At each end of its travel, a robot's wrist lands on a rubber buffer. This pillar carries the buffer across the forearm.

Requirements:
- It spans two side plates 18 mm apart. They are 2.28 mm thick and have reamed 4.5 mm holes for it.
- It also ties the plates together, with an M3 screw from outside at each end.
- The buffer is a rubber sleeve, 6 mm bore, 9 mm outside and 15 mm long. It has to grip the pillar, and a shell with a 9 mm bore goes over it.
- A visitor's knock arrives as 255 N across the pillar, spread along the rubber.
- Position must not depend on friction under the screws.
- 20 per year.

The screws should only clamp. A spigot at each end, 4.48 mm across, sits in the plate's reamed hole and takes the side load. It is 1.8 mm long in a 2.28 mm plate, so the screw's head always pulls the plate against the shoulder.

Each spigot carries half of 255 N. Round the M3 thread it has 8.7 mm² left, which gives 15 MPa in shear. In the middle, bending is about 780 / 23.9 = 33 MPa. Stainless 303 turns well and is ample.

The body is 6.35 mm, a stock bar size that needs no turning on its outside. It stretches the sleeve's 6 mm bore, so the rubber grips. Inside the 9 mm shell the rubber's wall is squeezed from 1.5 to 1.325 mm, which holds the shell too. The body is 18 mm long between its shoulders and drilled right through, and a thread is cut from each end.

The model, in CadQuery:

```python
"""Buffer pillar."""

import cadquery as cq

M3 = 3
POST_EDGE = 0.2
PILLAR_D = 6.35
BUFFER_SPIGOT = (4.48, 1.8)
FOREARM_GAP = 18
d = PILLAR_D
length = FOREARM_GAP
spigot = BUFFER_SPIGOT
inner = M3

spacer = (
    cq.Workplane("XY")
    .cylinder(length, d / 2)
    .cylinder(length + 2 * spigot[1], spigot[0] / 2)
    .faces("<Z or >Z")
    .edges()
    .chamfer(POST_EDGE)
    .faces(">Z")
    .workplane()
    .hole(inner)
)

result = spacer
```
